Eight levelling feet carry a 2.5 t machine whose heavy arm travels from end to end. This part joins one foot to the base.

Datum: the wall's outer face, at the base's underside.

- The wall is 8 mm steel plate, folded inward at the bottom into a flange 100 deep; the fold's outside radius is 24.
- The foot is an M24 stud with a nut above and a nut below, 36 across flats. It stands 42 out from the wall and 28 to the right of the part's middle.
- Cladding starts 62 above the underside.
- Worst load on one foot: 8 kN, with the arm over it and its head fully forward.
- Workshop floor, wood dust.
- 480 a year.

The stud stands 42 mm outside the wall, so 8 kN becomes a 336 Nm moment at the wall. A flat shelf would bend. I fold 9.53 mm S235 into a U, 190 wide and 80 deep, whose sides rise 60 up the wall and stop under the cladding. The section at the wall then sees about 14 MPa.

The floor round the stud is the weak place. Taken as a strip clamped at the two sides, with the 26 mm hole cut out, it reaches about 167 MPa against a yield of 235. The sides are not quite rigid, so it needs the tongue's help and a load test.

A tongue, 116 wide and 80 long, runs on from the floor under the base's flange. The load tries to pull the bracket's lower edge away from the wall, and the tongue, welded to the flange, holds it there. Laser cutting gives hole and tongue in one blank, and two bends finish it.

The model, in CadQuery:

```python
"""Foot bracket. U on the wall's face, with a tongue under its bottom flange. Origin: on the wall, at the base's underside."""

import cadquery as cq

RIB = 9.53
CLEAR = {3: 3.4, 4: 4.5, 5: 5.5, 6: 6.6, 8: 9, 10: 11, 12: 13.5, 16: 17.5, 24: 26}
BASE_BOTTOM = 60
FOOT_Y = 42
FOOT_OFFSET = 28
FOOT_W = 190
FOOT_REACH = 80
FOOT_TOP = 120

top = FOOT_TOP - BASE_BOTTOM
inside = 14
outside = inside + RIB

bracket = (
    cq.Workplane("XZ")
    .moveTo(-FOOT_W / 2, top)
    .vLineTo(outside - RIB)
    .tangentArcPoint((outside, -outside))
    .hLineTo(FOOT_W / 2 - outside)
    .tangentArcPoint((outside, outside))
    .vLineTo(top)
    .hLine(-RIB)
    .vLineTo(inside)
    .tangentArcPoint((-inside, -inside))
    .hLineTo(-FOOT_W / 2 + outside)
    .tangentArcPoint((-inside, inside))
    .vLineTo(top)
    .close()
    .extrude(FOOT_REACH)
)

tongue = cq.Workplane("XY", origin=(0, 0, -RIB)).box(2 * 58, FOOT_REACH, RIB, centered=(True, False, False))

result = (
    bracket.union(tongue)
    .copyWorkplane(cq.Workplane("XY"))
    .pushPoints([(FOOT_OFFSET, -FOOT_Y)])
    .hole(CLEAR[24], RIB)
)
```
